- Job: single-use vessel for 200 mL (brim 225 mL or more) in which solids spin down to one point. Contents visible.
- Cap, in mm below the flat rim: round thread 31 x 3, 1 deep, one start, right hand, two turns from 3.5 to 9.5; cap crests 29.4 across. Flexible plug 26.8 ±0.08 across at 2.8, nose 26.0. Stop bead on a 28 circle. Skirt 34.7 across, ending at 10.5.
- Adapter: 60.7 mm bore, supports the wall. A cushion will be made to suit the underside.
- Limits: 152 mm high, 31 g.
- Spin: 7,500 x g, 16.9 kN on the base. Inside pressure 0.3 bar; cap torque 1.7 N m.
- Volume lines from 50 to 200 mL; writing space 9 x 50 mm; passes an 18 mm pipette.
- -80 °C filled, 121 °C open; ethanol, bleach, sterilising radiation.
- 1,000,000 a year.

The mouth is far narrower than the body, so no core could be withdrawn: the bottle is blown, in radiation-tolerant medical polypropylene, which bears 121 °C.

The body is 60 mm across, so the 1.3 mm wall stretches only 1.2% before the adapter holds it. A 90 degree cone with a 4.5 mm tip gathers the solids. Radii of 12 mm at the knee and 15 mm at the shoulder keep the blown wall even. At 137 mm high it holds about 256 mL.

The neck is 29 mm, which clears the cap's crests by 0.2 mm a side. Its 26.4 mm bore squeezes the plug by 0.4 mm. A lead-in opens to 27 mm and leaves a 1 mm wide flat rim, centred on the stop bead.

Thirteen lines and a writing panel lie in a field sunk 0.2 mm, so nothing stands beyond the body. The inner wall follows the field, and the line spacing of 4.86 mm allows for that. From bare lines nobody could read a volume, so figures 4 mm high, raised 0.2 mm like the lines, stand beside the seven long ones: 50, 75 and so on to 200.

The part in CadQuery (millimetres):

```python
"""Bottle: the tip is at z = 0 and the rim, from which the brief measures down, at z = 137; the graduation faces -y."""

import math
import cadquery as cq

BODY_D = 60  # in a spin the wall bears on an adapter of 60.7 bore at most; racks are 62 to 63
BOTTLE_H = 137
WALL = 1.3
CONE_ANGLE = 90  # included; sits in the maker's own cushion
TIP_R = 4.5
KNEE_R = 12  # between cone and body
SHOULDER_Z = 108
SHOULDER_ANGLE = 45
SHOULDER_R = 15
NECK_D = 29
NECK_R = 3  # between shoulder and neck
THREAD_D = 31
PITCH = 3
TURNS = 2
LAND_H = 3  # plain neck under the rim, round the plug's seat
FLANK = 0.5  # height of the thread's flank
CHAMFER_W, CHAMFER_H = 0.3, 0.8  # lead-in at the rim; the blow pin forms it with the rim and the bore
RELIEF = 0.2  # field and panel are sunk by this, and the marks raised, so that none stands beyond the body
FIELD_W, FIELD_H, FIELD_Z, FIELD_R = 51, 67, 34.5, 2.5
PANEL_AT, PANEL_ARC = -36, 21
MARK_AT = -9
LONG_MARK, SHORT_MARK = (25, 0.8), (13, 0.6)  # arc, width
MARKS, MARK_ML = 13, 12.5  # 50 to 200 mL
MARK_Z = 38.6  # the level of 50 mL
FIRST_ML = 50  # at MARK_Z
FIGURE_X, FIGURE_STEP = 9.5, 2.8  # left edge of the numbers, just past the long marks, and the way from digit to digit
FIGURES = {  # outlines of the digits in use, 4 high about the mark's middle, with strokes of about 0.6
    "0": [[(0, -2), (2, -2), (2, 2), (0, 2)], [(0.6, -1.4), (1.4, -1.4), (1.4, 1.4), (0.6, 1.4)]],
    "1": [[(0.9, -2), (1.5, -2), (1.5, 2), (0.9, 2), (0.2, 1.3), (0.2, 0.5), (0.9, 1.2)]],
    "2": [[(0, -2), (2, -2), (2, -1.4), (0.6, -1.4), (0.6, -0.3), (2, -0.3),
           (2, 2), (0, 2), (0, 1.4), (1.4, 1.4), (1.4, 0.3), (0, 0.3)]],
    "5": [[(0, -2), (2, -2), (2, 0.3), (0.6, 0.3), (0.6, 1.4), (2, 1.4),
           (2, 2), (0, 2), (0, -0.3), (1.4, -0.3), (1.4, -1.4), (0, -1.4)]],
    "7": [[(0.4, -2), (1.05, -2), (2, 1.4), (2, 2), (0, 2), (0, 1.4), (1.35, 1.4)]],
}
BEVEL = 0.25  # width of the sloping edges of field, panel and marks
BORE_D = NECK_D - 2 * WALL
THREAD_TOP = BOTTLE_H - LAND_H - FLANK
THREAD_FOOT = THREAD_TOP - TURNS * PITCH
ROOM_R = BODY_D / 2 - WALL
SUNK_ARC = 2 * math.asin(FIELD_W / 2 / ROOM_R) + math.radians(PANEL_ARC)  # where the wall steps in, behind field and panel
MARK_STEP = 1000 * MARK_ML / (math.pi * ROOM_R**2 - SUNK_ARC * ROOM_R * RELIEF)
SCALE_H = (MARKS - 1) * MARK_STEP


def tan(angle):
    return math.tan(math.radians(angle))


def round_body(inset):
    """The bottle's outside (inset 0), or the room in it (inset WALL), without field and panel."""
    body, neck = BODY_D / 2 - inset, NECK_D / 2 - inset
    tip = TIP_R - inset
    apex = TIP_R - tip / math.sin(math.radians(CONE_ANGLE / 2))
    knee = apex + body / tan(CONE_ANGLE / 2)
    shoulder = SHOULDER_Z - inset * tan(SHOULDER_ANGLE / 2)
    throat = shoulder + (body - neck) / tan(SHOULDER_ANGLE)
    tip_arc = math.radians(90 - CONE_ANGLE / 2)  # from the lowest point to the cone
    solid = (
        cq.Workplane("XZ")
        .moveTo(0, inset)
        .threePointArc(
            (tip * math.sin(tip_arc / 2), TIP_R - tip * math.cos(tip_arc / 2)),
            (tip * math.sin(tip_arc), TIP_R - tip * math.cos(tip_arc)),
        )
        .lineTo(body, knee)
        .lineTo(body, shoulder)
        .lineTo(neck, throat)
        .lineTo(neck, BOTTLE_H)
        .lineTo(0, BOTTLE_H)
        .close()
        .revolve(360, (0, 0, 0), (0, 1, 0))
    )
    for level, radius in [(knee, KNEE_R - inset), (shoulder, SHOULDER_R - inset), (throat, NECK_R + inset)]:
        solid = solid.edges(cq.selectors.NearestToPointSelector((0, 0, level))).fillet(radius)
    return solid


def patch(r, rise, start, arc, height):
    """A patch on a drum of radius r, centred on z = 0, raised or (rise < 0) sunk, with sloping edges so that it leaves the mould."""
    inset, far = math.degrees(BEVEL / r), math.copysign(r / 2, rise)
    end = [(r - far, 0), (r, 0), (r + rise, inset), (r + far, inset)]  # radius, angle
    plan = end + [(radius, arc - angle) for radius, angle in reversed(end)]
    corners = [
        (radius * math.cos(math.radians(start - 90 + angle)), radius * math.sin(math.radians(start - 90 + angle)))
        for radius, angle in plan
    ]
    ring = (
        cq.Workplane("XZ")
        .polyline([
            (r - rise, -height / 2 - BEVEL),
            (r + rise, -height / 2 + BEVEL),
            (r + rise, height / 2 - BEVEL),
            (r - rise, height / 2 + BEVEL),
        ])
        .close()
        .revolve(360, (0, 0, 0), (0, 1, 0))
    )
    return ring.intersect(cq.Workplane("XY").polyline(corners).close().extrude(height, both=True))


def bottle_body(inset):
    """The bottle's outside (inset 0) or the room in it (inset WALL): the blown wall follows field and panel."""
    floor = BODY_D / 2 - inset - RELIEF
    field = (
        cq.Workplane("XZ", origin=(0, 0, FIELD_Z + FIELD_H / 2))
        .rect(FIELD_W, FIELD_H)
        .extrude(BODY_D)
        .edges("|Y")
        .fillet(FIELD_R)
        .cut(cq.Workplane("XY").circle(floor).extrude(BOTTLE_H))
        .faces(">Y")
        .edges()
        .chamfer(BEVEL)
    )
    # Writing panel
    panel = patch(floor, -RELIEF, PANEL_AT, PANEL_ARC, SCALE_H).translate((0, 0, MARK_Z + SCALE_H / 2))
    return round_body(inset).cut(field).cut(panel)


def figure(digit, x, z):
    """A digit raised from the field as the marks are; its sides run along y, the way the mould opens, so that it leaves the mould."""
    outlines = cq.Workplane("XZ", origin=(x, 0, z))
    for outline in FIGURES[digit]:
        outlines = outlines.polyline(outline).close()
    ring = cq.Workplane("XY").circle(BODY_D / 2).circle(BODY_D / 2 - 2 * RELIEF).extrude(BOTTLE_H)
    return outlines.extrude(BODY_D).intersect(ring)


def bottle_outside():
    """The solid shape that the blow mould gives."""
    # Neck thread, plain at its major diameter
    thread = (
        cq.Workplane("XZ")
        .polyline([
            (NECK_D / 2, THREAD_FOOT - FLANK),
            (THREAD_D / 2, THREAD_FOOT),
            (THREAD_D / 2, THREAD_TOP),
            (NECK_D / 2, THREAD_TOP + FLANK),
        ])
        .close()
        .revolve(360, (0, 0, 0), (0, 1, 0))
    )
    outside = bottle_body(0).union(thread)
    # Graduation
    for k in range(MARKS):
        arc, width = SHORT_MARK if k % 2 else LONG_MARK
        mark = patch(BODY_D / 2 - RELIEF, RELIEF, MARK_AT, arc, width)
        outside = outside.union(mark.translate((0, 0, MARK_Z + k * MARK_STEP)))
        if k % 2 == 0:  # a long mark has its volume beside it
            for place, digit in enumerate(str(round(FIRST_ML + k * MARK_ML))):
                outside = outside.union(figure(digit, FIGURE_X + place * FIGURE_STEP, MARK_Z + k * MARK_STEP))
    return outside


bottle = bottle_outside().cut(bottle_body(WALL))
# Lead-in
bottle = bottle.cut(
    cq.Workplane(
        obj=cq.Solid.makeCone(
            BORE_D / 2, BORE_D / 2 + CHAMFER_W, CHAMFER_H, cq.Vector(0, 0, BOTTLE_H - CHAMFER_H)
        )
    )
)

result = bottle
```
